- Closes one side of a drawer cart between two corner covers. It carries no load but knocks and leaning.
- Datum: the side's middle line; heights are from the ground.
- Its inner face rests on two steel rails and on the frame's edges. These follow an arc of 11.7 m radius and lean in 30 mm from foot to head.
- Rails: M4 threads at ±195 mm, at heights of 540 and 940 mm.
- Corner covers: they lap the panel from ±215 mm outward. Between them and the line of the frame's edges they leave 4.2 mm there, narrowing to 3.7 mm at ±243 mm. Ribs inside them begin at ±245 mm.
- Height: free from 161 to 994 mm; the panel must reach above the covers' seam at 975 mm.
- It is slid in from above.
- The maker's moulding presses take 800 mm at most.
- Wiped with disinfectant; 4,000 a year.

At 829 mm the panel is too long for the moulding presses, so it is thermoformed from ABS sheet, trimmed and drilled in a jig. A sheet of 3 mm leaves 1.2 mm of play in the 4.2 mm gap at the corner covers' rims and 0.7 mm at its own edges, where the gap is 3.7 mm, enough to slide it down.

It is 486 mm wide, so both edges lie 28 mm deep behind the covers and need no finishing. Along its length it is crowned by about 7 mm to follow the frame's arc.

A field raised by 3 mm, starting 73 to 82 mm from the edges, stiffens the middle against leaning. Its sides slope, so the sheet leaves the tool freely. The margin around it stays smooth for the rails, the frame's edges and the covers. Four 5 mm holes at the rails' threads take M4 screws with some play.

The part in CadQuery (millimetres):

```python
"""Side panel."""

from math import asin, cos, sin, sqrt
import cadquery as cq

WALL = 3
CLEAR_D = 5
STEEL = 2
PAN_Z = 192
SILL_H = 29
RAIL_ZS = (540, 940)
RAIL_SCREW_Y = 195
SILL_Z = PAN_Z - STEEL - SILL_H
SIDE_X, FOOT_W, FLARE_R = 307, 86, 11700
FOOT_Z = SILL_Z - WALL
LAP = 25
JOINT = 0.5
PANEL_W, PANEL_PLAY, PANEL_TOP, FIELD_MARGIN, FIELD_H = 486, 1.2, 990, 70, 3


def side_width(z):
    """How far the cladding stands outside SIDE_X at height z."""
    return FOOT_W - FLARE_R + sqrt(FLARE_R**2 - (z - FOOT_Z) ** 2)


def panel_seat(z):
    """The x of a side panel's inner face at height z."""
    return SIDE_X + side_width(z) - 2 * WALL - PANEL_PLAY


def flare(z):
    """The angle, in radians, by which the cladding leans in at height z."""
    return asin((z - FOOT_Z) / FLARE_R)


PANEL_FOOT, PANEL_HEAD = (cq.Vector(panel_seat(z), 0, z) for z in (SILL_Z + JOINT, PANEL_TOP))
PANEL_L = (PANEL_HEAD - PANEL_FOOT).Length
PANEL_MID = (PANEL_FOOT + PANEL_HEAD) * 0.5
PANEL_DIR = (PANEL_HEAD - PANEL_FOOT).normalized()
SIDE_SCREWS = [
    cq.Vector(panel_seat(z) + WALL * cos(flare(z)), side * RAIL_SCREW_Y, z + WALL * sin(flare(z)))
    for z in RAIL_ZS
    for side in (1, -1)
]
SIDE_PANEL = (PANEL_L, PANEL_W, PANEL_L**2 / (8 * FLARE_R))
SIDE_HOLES = [((at - PANEL_MID).dot(PANEL_DIR), at.y) for at in SIDE_SCREWS]


def crowned(length, width, crown, lift):
    """All that lies under a sheet which is crowned along x."""
    half = length / 2
    return (
        cq.Workplane("XZ")
        .moveTo(-half, lift)
        .threePointArc((0, lift + crown), (half, lift))
        .lineTo(half, -LAP)
        .lineTo(-half, -LAP)
        .close()
        .extrude(width / 2, both=True)
    )


def panel_body(length, width, crown, lift=0):
    """All that lies under one face of a formed panel with a raised field."""
    field = (
        cq.Sketch()
        .rect(length - 2 * FIELD_MARGIN + lift / 2, width - 2 * FIELD_MARGIN + lift / 2)
        .vertices()
        .fillet(2 * LAP + lift / 4)
    )
    return (
        cq.Workplane("XY", origin=(0, 0, lift))
        .placeSketch(field)
        .extrude(LAP / 2, taper=60)
        .intersect(crowned(length, width, crown, lift + FIELD_H))
        .union(crowned(length, width, crown, lift))
    )


def make_panel(length, width, crown, holes):
    """The panel about its middle, 576 mm above the ground: x runs up the cart, z points outward."""
    screw_holes = cq.Workplane("XY").pushPoints(holes).circle(CLEAR_D / 2).extrude(LAP)
    return (
        panel_body(length, width, crown, WALL)
        .cut(panel_body(length, width, crown))
        .cut(screw_holes)
    )


result = make_panel(*SIDE_PANEL, SIDE_HOLES)
```
